We need the base that a 16.7 kg CRT monitor stands on and is lifted by, fingers under its sides. Datum: centre line x, front y = 0, shelf z = 0 (mm).

- Feet: 8 high, 20 across, at x ±138, y 77 and 340.
- Standing on the floor at z 9, M4 screws from below: front brackets (±138; 58, 96), power shield (124; 195, 260, 325), connector panel (0, ±100; 360).
- Board carrier over x −152 to 92, y 128 to 332: 2.9 screws at x −85 and 25, y 137 and 323. Cooling air enters below it; openings at most 4 wide.
- Tube brackets: outer faces x ±168, M4 nuts at y 78 and 130, z 56. Each brings 430 N down in a bump.
- Cover: inner faces x ±172, from y 56, lower edge z 35; M4 screws at y 104 and 322, z 52.
- Front frame: reaches back to y 61, and takes a tray up to 328 wide. Rear cover at y 372.
- M4 earth stud at (146, 348).

4,000 a year.

A folded tray suits 4,000 a year: 1 mm DC01 steel, punched on a turret, bent and painted. The earth point and the front brackets' seats are masked, so that they conduct.

The floor is 326 wide. Behind y = 62 each side rises to z = 33, steps out 8.7 mm as a ledge for the fingers, then stands up to z = 68 just inside the cover, with 0.3 mm of play. Short reliefs separate this from the plain front cheeks.

The tube brackets stand 2.7 mm inside those flanges, so dimples reach in to them. The dimples also sink the screw heads below the cover. Even if one M4 screw took all 430 N, it would bear on the sheet at 430 / (4 × 1) = 108 MPa.

Under the board carrier are 44 slots, 3 × 36. The cover's screws get holes for clinch nuts, because 1 mm sheet is too thin to tap.

CAD program (FreeCAD, mm):

```python
"""Bottom tray."""

import FreeCAD as App
import Part
from FreeCAD import Vector

width = 346
depth = 372
sheet = 1
case_y, case_rear_y, case_high_z, case_low_z = 104, 322, 285, 52
case_screws = [(case_y, case_high_z), (case_y, case_low_z), (case_rear_y, case_low_z)]
cover_play = 0.3
m4_clear = 4.5
m3_clear = 3.4
clinch_d = 5.4
stud_d = 4
brow_z = 45
tray_x, tray_z, tray_y, ledge_y, ledge_z, flange_z = 163, 8, (30, 370), 62, 33, 68
flange_x = width / 2 - sheet - cover_play  # outside
relief_y = ledge_y - 2
relief_z = ledge_z - 3
cheek_z = brow_z - 1
foot_x = 138  # the front feet stand under the front brackets
floor_vents = [(x + 9 * i, y) for x in (-130, -20) for i in range(11) for y in (183, 250)]  # all under the board carrier, their baffle
vent = (3, 36)
stay_x = 168
dimple_d = 11
stay_screws = [(78, 56), (130, 56)]
pad_high = flange_x - stay_x  # from the tube bracket's face to the flange's outside; the dimples are one sheet less deep
angle_screws = [(foot_x, 58), (foot_x, 96)]
shield_screws = [(124, y) for y in (195, 260, 325)]
frame_screws = [(x, y) for x in (-85, 25) for y in (137, 323)]
panel_y = depth
panel_screws = [(x, panel_y - 12) for x in (-100, 0, 100)]
tray_stud = (146, 348)


def filled(side, shift, y0, y1, t):
    """Prism between a side and its mirror image, the side moved out and down by shift."""
    corners = [(a + shift, b - shift) for a, b in side[:-1]]
    points = corners + [(side[-1][0] + shift, side[-1][1])]
    outline = points + [(-a, b) for a, b in reversed(points)]
    wire = Part.makePolygon([Vector(a, y0, b) for a, b in outline + outline[:1]])
    body = Part.Face(wire).extrude(Vector(0, y1 - y0, 0))
    for i, (a, b) in enumerate(corners):  # the bends turn out and up by turns
        edges = [
            e
            for e in body.Edges
            if abs(abs(e.CenterOfMass.x) - a) < 1e-3 and abs(e.CenterOfMass.z - b) < 1e-3
        ]
        body = body.makeFillet(1.5 * t + shift * (-1) ** i, edges)
    return body


def folded(side, y0, y1, t=sheet):
    """Sheet whose middle runs up through the given corners on both sides, from y0 to y1."""
    return filled(side, t / 2, y0, y1, t).cut(filled(side, -t / 2, y0, y1, t))


def bores(x, points, d):
    """Holes through a side wall that lies within 4 of x."""
    return [Part.makeCylinder(d / 2, 8, Vector(x - 4, y, z), Vector(1, 0, 0)) for y, z in points]


def emboss(x, s, d, high):
    """Dimples that rise inwards from x on side s."""
    return [
        Part.makeCone(d / 2 + high, d / 2, high, Vector(x, y, z), Vector(-s, 0, 0))
        for y, z in stay_screws
    ]


def slot(x, y, w, length):
    """Slot through the floor, lengthwise along Y and centred on x, y."""
    r, h = w / 2, (length - w) / 2
    a, b = Vector(x + r, y - h, tray_z), Vector(x + r, y + h, tray_z)
    c, d = Vector(x - r, y + h, tray_z), Vector(x - r, y - h, tray_z)
    wire = Part.Wire([
        Part.LineSegment(a, b).toShape(),
        Part.Arc(b, Vector(x, y + h + r, tray_z), c).toShape(),
        Part.LineSegment(c, d).toShape(),
        Part.Arc(d, Vector(x, y - h - r, tray_z), a).toShape(),
    ])
    return Part.Face(wire).extrude(Vector(0, 0, sheet))


handle_bracket_screws = [(s * x, y) for s in (-1, 1) for x, y in angle_screws]
floor_holes = [(handle_bracket_screws + shield_screws + panel_screws, m4_clear), (frame_screws, m3_clear), ([tray_stud], stud_d)]

x, out, z, ledge = tray_x - sheet / 2, flange_x - sheet / 2, tray_z + sheet / 2, ledge_z + sheet / 2
tray = folded([(x, z), (x, cheek_z)], tray_y[0], relief_y).multiFuse([
    folded([(x, z), (x, relief_z)], relief_y, ledge_y),
    folded([(x, z), (x, ledge), (out, ledge), (out, flange_z)], ledge_y, tray_y[1]),
]).removeSplitter()

for s in (-1, 1):  # dimples reach the tube brackets, and sink their screws under the cover
    tray = (
        tray.fuse(emboss(s * (flange_x - sheet), s, dimple_d, pad_high - sheet))
        .cut(emboss(s * flange_x, s, dimple_d, pad_high - sheet))
        .cut(bores(s * stay_x, stay_screws, m4_clear))
        .cut(bores(s * out, case_screws[1:], clinch_d))
    )

tray = tray.cut([slot(px, py, vent[0], vent[1]) for px, py in floor_vents])
for points, d in floor_holes:
    tray = tray.cut([Part.makeCylinder(d / 2, sheet, Vector(px, py, tray_z)) for px, py in points])

result = tray.removeSplitter()
Part.show(result)
```
